Half of a toy robot's hollow thigh, on the side toward the body. Datum: the hip axis at the leg's middle plane; (y back, z up), depth toward the body.
- Hip journal, fixed in it: 16 mm across, tapering 0.6 degrees, from the body to depth 11.5, with a flat 7 mm above the axis over its last 10. A lead leaves its 10 mm bore.
- A 4.5 mm steel pin from the body at (16, -13). The leg swings +-8 degrees about the hip and must stop against it. The pin's hub reaches depth 25.7. From the hub a link goes down through the knee to the foot, within y 10.2 to 21.5 as the leg swings, and to depth 4; the lead goes down beside it.
- Shin: a 6.9 mm sleeve at (6, -48), depth 14 to 22, and a deck at z -74 to -72.7, open from y -9.1 to 25.1 and to depth 13.1.
- Outer half: cored posts, 5.2 mm across, end at depth 0 at (-17, -36), (-14, 10) and (12.6, 14.6).
- The body's flank stands at depth 31.5. Above the hip the body overhangs the thigh, cut clear to a radius of 29.5 mm about the hip axis as far as depth 16.5, and narrowing to 27.6 at depth 28.8.
- Loads: 8.5 N m about the hip, 5.6 N m at the knee.
- 60,000 a year.

This half carries the whole leg, so the hip socket comes first. It is an ABS moulding with 1.8 mm walls, drawn toward the body.

- The socket is 19.6 mm across and has the journal's taper and flat, with 0.04 mm a side for cement. Seven webs, 1.3 mm thick, spread its 8.5 N m into rim and screw tubes. A 10.8 mm hole in its floor passes the lead.
- The steel pin runs in a curved slot of 20.6 mm radius, whose ends are the stops. There the force is 8500/20.6 = 413 N, so a pad thickens the wall to 2.8 mm: 33 MPa in bearing. That is close for ABS and needs a test.
- At the knee, a 7.1 mm hole takes the sleeve. A hollow tongue goes on to 28 mm below it, through the deck, so that the knee can't turn.
- Three tubes fit over the posts and take thread-forming screws from the hidden inner side.

CAD program (CadQuery, mm):

```python
"""Right thigh inner. x is depth toward the body from the leg's middle plane, y is back, z is height over the ground: the hip axis, the brief's datum, is at y 0, z 186.
It is built as the left one, toward -x, and mirrored at the end."""

import math
import cadquery as cq

WALL = 1.8
RIB = 1.3
DRAFT, RIB_DRAFT = 1.0, 0.6
SEAT = 0.1
CEMENT = 0.04
LINE = 0.5
SCREW = dict(post=5.2, clear=2.9, well=5.5, tube=8, floor=2)
SPIGOT = 1.2  # a post enters the other half's tube so far
LEG_X = 58.5
HIP, KNEE = (0, 186), (6, 138)  # (y, z)
LINK_OFFSET = (16, -13)  # the parallel link's pin from the hip
STRIDE = 8

THIGH, THIGH_HALF = [(-21, 134, 2), (-31, 147, 5), (-33, 181, 40), (-15, 213, 24), (28, 213, 26), (30, 166, 40), (27, 130.3), (0, 130.3)], 17
HIP_BOSS, HIP_BOSS_HALF = [(-21, 157, 3), (-25, 188, 12), (-12, 207, 16), (26, 207, 20), (28, 157, 3)], 28.8
KNEE_TONGUE_END = 110  # inside the shin
KNEE_TONGUE, KNEE_HALF = [(-9, KNEE_TONGUE_END), (-9, 122), (-14, 131), (-14, 150), (26, 150), (25, 122), (25, KNEE_TONGUE_END)], 13
THIGH_SCREWS = [(-17, 150), (-14, 196), (12.6, 200.6)]
LINK_PIN = 4.5
KNEE_SLEEVE = 7
JOURNAL = 16
JOURNAL_BORE = 10
JOURNAL_FLAT = 7
JOURNAL_X = (4, 7, 19.2, 47)
SOCKET_END, SOCKET_WEBS = 9.5, [(0, 32), (49, 29), (90, 28), (144.5, 31), (180, 33), (225, 42), (270, 33)]  # angle and reach of the webs that carry the journal's socket


def tan(degrees):
    return math.tan(math.radians(degrees))


def inset(corners, by):
    """An outline moved inward."""
    points = [complex(*c[:2]) for c in corners]
    count = len(points)
    turn = 1 if sum((points[k - 1].conjugate() * points[k]).imag for k in range(count)) > 0 else -1
    moved = []
    for k, (point, corner) in enumerate(zip(points, corners)):
        a, b = (d / abs(d) for d in (point - points[k - 1], points[(k + 1) % count] - point))
        bend = (a.conjugate() * b).imag
        place = point + (b - a) * by * turn / bend
        radius = max(corner[2] - by * turn * math.copysign(1, bend), 0.3) if len(corner) > 2 and corner[2] else 0
        moved.append((place.real, place.imag, radius))
    return moved


def outline(corners, x):
    """A closed wire through corners (y, z, radius), square to the x axis."""
    points, ends = [complex(*c[:2]) for c in corners], []
    for k, (point, (_, _, radius)) in enumerate(zip(points, corners)):
        a, b = (d / abs(d) for d in (points[k - 1] - point, points[(k + 1) % len(points)] - point))
        half = math.acos(max(-1, (a.conjugate() * b).real)) / 2
        reach = radius / math.tan(half)
        middle = point + (a + b) / abs(a + b) * radius * (1 / math.sin(half) - 1)
        ends.append([(p.real, p.imag) for p in (point + a * reach, middle, point + b * reach)])
    wire = cq.Workplane("YZ", origin=(x, 0, 0)).moveTo(*ends[-1][2])
    for (start, middle, end), (_, _, radius) in zip(ends, corners):
        wire = wire.lineTo(*start)
        if radius:
            wire = wire.threePointArc(middle, end)
    return wire.close().val()


def loft(corners, levels):
    """An outline drawn through levels (x, inset)."""
    return cq.Workplane(obj=cq.Solid.makeLoft([outline(inset(corners, by), x) for x, by in levels], True))


def prism(corners, start, end, draft):
    """An outline extruded from start to end along x, narrowing toward end by the draft."""
    return loft(corners, [(start, 0), (end, tan(draft) * abs(end - start))])


def block(corners, end):
    """An outline at the parting plane, drawn out to end with draft; it starts a little beyond the plane."""
    return loft(corners, [(1, -tan(DRAFT)), (end, tan(DRAFT) * abs(end))])


def box(u0, u1, v0, v1):
    return [(u0, v0), (u1, v0), (u1, v1), (u0, v1)]


def strip(points, width):
    """The outline of a line of that width through points."""
    ways = [complex(*b) - complex(*a) for a, b in zip(points, points[1:])]
    ways = [w / abs(w) for w in (ways[0], *ways, ways[-1])]
    shifts = [(a + b) * 1j / (1 + (a.conjugate() * b).real) * width / 2 for a, b in zip(ways, ways[1:])]
    rim = [complex(*p) + s for p, s in zip(points, shifts)] + [complex(*p) - s for p, s in zip(points, shifts)][::-1]
    return [(p.real, p.imag) for p in rim]


def cushion(corners, low, high, edge, grow=0):
    """An outline drawn out to both sides of the parting plane with draft, its edges chamfered."""
    edge = max(edge + 0.6 * grow, 0.3)
    levels = [(low - grow, edge), (low - grow + edge, 0), (0, 0), (high + grow - edge, 0), (high + grow, edge)]
    return loft(corners, [(level, abs(level) * tan(DRAFT) + more - grow) for level, more in levels])


def rod(diameter, at, start, end, draft=0):
    """A round pin from start to end along x through at (y, z), narrowing toward end by the draft."""
    y, z = at
    tip = diameter / 2 - tan(draft) * abs(end - start)
    return (
        cq.Workplane("XY", origin=(0, y, z))
        .polyline([(start, 0), (start, diameter / 2), (end, tip), (end, 0)])
        .close()
        .revolve(360, (0, 0, 0), (1, 0, 0))
        .rotate((0, y, z), (1, y, z), 37)
    )


def thigh_skin(grow=0):
    return (
        cushion(THIGH, -THIGH_HALF, THIGH_HALF, 3, grow)
        .union(cushion(HIP_BOSS, -HIP_BOSS_HALF, 5, 2, grow))
        .union(cushion(KNEE_TONGUE, -KNEE_HALF, KNEE_HALF, 1, grow))
    )


def journal_end(grow=0):
    """The hip journal's end in the thigh, slightly tapered, with its flat; from the robot's middle plane."""
    start, end = JOURNAL_X[2], JOURNAL_X[3] + 2 * grow
    flat = prism(box(-JOURNAL, JOURNAL, JOURNAL_FLAT + grow, JOURNAL), end - 10, end + 1, -RIB_DRAFT)
    return rod(JOURNAL + 2 * grow, (0, 0), start, end, RIB_DRAFT).cut(flat)


LINK_TOP = (HIP[0] + LINK_OFFSET[0], HIP[1] + LINK_OFFSET[1])

# raised trim and sunk marks outside
knee_plate = block([(-22.6, 135.4), (-29.6, 144.2), (-28.4, 145.2), (-21.4, 136.4)], -12).intersect(
    cq.Workplane("XZ")
    .polyline([(7, 134), (11.5, 140), (8, 146), (-8, 146), (-11.5, 140), (-7, 134)])
    .close()
    .extrude(40)
)
mark_depth = 20 - (THIGH_HALF - LINE)
knee_slot = cq.Workplane("YZ", origin=(-20, 22, 143.5)).rect(2, 7).extrude(mark_depth).edges("|X").fillet(0.9)
groove = (
    cq.Workplane("YZ", origin=(-20, 0, 0))
    .polyline(strip([(-27.5, 178), (-25.6, 151), (-19, 142)], 1.2))
    .close()
    .extrude(mark_depth)
)

# the journal's socket, webs from it to the rim and the screw tubes, and a pad round the link pin's slot
room = (
    thigh_skin(-WALL)
    .cut(rod(JOURNAL + 2 * WALL, HIP, -SOCKET_END, -70, -RIB_DRAFT))
    .cut(rod(16, LINK_TOP, -(HIP_BOSS_HALF - WALL - 1), -70, -RIB_DRAFT))
)
for angle, reach in SOCKET_WEBS:
    web = prism(box(JOURNAL / 2, reach, -RIB / 2, RIB / 2), -(SOCKET_END + 0.5), -70, -RIB_DRAFT)
    room = room.cut(web.rotate((0, 0, 0), (1, 0, 0), angle).translate((0, *HIP)))

# the half shell on the inner side of the parting plane
other_half = cq.Workplane("YZ", origin=(0, 0, 160)).rect(200, 200).extrude(40)
thigh = thigh_skin().union(knee_plate).cut(knee_slot).cut(groove).cut(room).cut(other_half)
thigh = thigh.cut(block(box(-5, 22.5, KNEE_TONGUE_END - 4, KNEE_TONGUE_END + 5), -10))

# tubes that take the heads, each with a socket for its post
tube_room = thigh_skin(-WALL / 2)
for spot in THIGH_SCREWS:
    thigh = thigh.union(rod(SCREW["tube"], spot, SPIGOT, -70, -RIB_DRAFT).intersect(tube_room))
for spot in THIGH_SCREWS:
    thigh = (
        thigh.cut(rod(SCREW["well"], spot, -SCREW["floor"], -60, -RIB_DRAFT))
        .cut(rod(SCREW["clear"], spot, 3, -3))
        .cut(rod(SCREW["post"] + 2 * SEAT, spot, 3, 0))
    )

thigh = (
    thigh.cut(rod(KNEE_SLEEVE + SEAT, KNEE, -10, -20))
    .cut(journal_end(CEMENT).translate((-LEG_X, *HIP)))
    .cut(rod(JOURNAL_BORE + 0.8, HIP, 0, -20))
)

# the link pin runs in this slot, whose ends limit the stride
radius, half_width = math.hypot(*LINK_OFFSET), (LINK_PIN + 0.5) / 2
swing = math.radians(STRIDE) - 0.25 / radius
middle = math.atan2(LINK_OFFSET[1], LINK_OFFSET[0])


def polar(r, angle):
    return (r * math.cos(angle), r * math.sin(angle))


inner, outer = radius - half_width, radius + half_width
link_slot = (
    cq.Workplane("YZ", origin=(-(HIP_BOSS_HALF - WALL - 2) - 5, *HIP))
    .moveTo(*polar(inner, middle - swing))
    .threePointArc(polar(inner, middle), polar(inner, middle + swing))
    .tangentArcPoint(polar(outer, middle + swing), relative=False)
    .threePointArc(polar(outer, middle), polar(outer, middle - swing))
    .tangentArcPoint(polar(inner, middle - swing), relative=False)
    .close()
    .extrude(5)
)
thigh = thigh.cut(link_slot)

result = thigh.mirror("YZ")
```
